- Job: guard the robot's wires where they enter the lower mouth of a fixed steel tube in the base.
- Datum: the tube's lower end. Above it the tube's bore is 39 mm, with a 1 mm bevel at the mouth.
- Below it the iron base has a recess 45.4 mm across and 2 mm deep, then a shoulder with a 40 mm way through it.
- The wires form a bundle of about 14 mm, loose in the tube. They twist by 170° either way and rub on whatever surrounds them.
- It goes into the tube on the bench, and must stay there while the tube is lowered into the base.
- It must never work loose in service, at 0 to 40 °C.
- 300 a year.

Wires that rub need a smooth, soft surface, so the liner is acetal, turned from rod. Its bore is 30 mm, with 3 mm bevels at both ends so that no sharp edge meets the wires.

A sleeve 14 mm long and 39.15 mm across presses into the 39 mm tube. That 0.15 mm only has to hold during assembly, because acetal relaxes and shrinks more than steel in the cold.

In service a flange does the holding. At 44 mm it is too wide for the tube above and for the 40 mm way below. It is 1.5 mm thick in a 2 mm recess, so 0.5 mm of float remains and the tube still seats on its own face.

The part in build123d (millimetres):

```python
"""Tube liner. z = 0 is the tube's lower end, and z points down, out of the tube."""

import math
from build123d import *

LEAD_IN = 0.5
TUBE_BORE = 39
LINER_BORE = 30
LINER_FLANGE = (44, 1.5)


def polygon(points, at=Plane.XY):
    return at * Face(Wire.make_polygon([Vector(*p) for p in points]))


def chamfered(profile):
    """The corners (r, z) of a turned section; a third number is a chamfer at that corner."""
    points = []
    for k, (r, z, *size) in enumerate(profile):
        for other in (profile[k - 1], profile[(k + 1) % len(profile)]) if size else ():
            share = size[0] / math.dist((r, z), other[:2])
            points.append((r + (other[0] - r) * share, z + (other[1] - z) * share))
        points += [] if size else [(r, z)]
    return points


def half_section(profile):
    return polygon(chamfered(profile), Plane.XZ)


def machine(features):
    """Takes the features out of the part that is being built."""
    add([solid for feature in features for solid in feature.solids()], mode=Mode.SUBTRACT)


LINER_PRESS = 0.15  # holds the liner while the tube is fitted
TUBE_LINER = [(LINER_BORE / 2, -14, 3), ((TUBE_BORE + LINER_PRESS) / 2, -14, LEAD_IN), ((TUBE_BORE + LINER_PRESS) / 2, 0), (LINER_FLANGE[0] / 2, 0),
              (LINER_FLANGE[0] / 2, LINER_FLANGE[1], LEAD_IN), (LINER_BORE / 2, LINER_FLANGE[1], 3)]
section = TUBE_LINER
features = ()

with BuildPart() as part:
    revolve(half_section(section), Axis.Z)
    if features:
        machine(features)

result = part.part
```
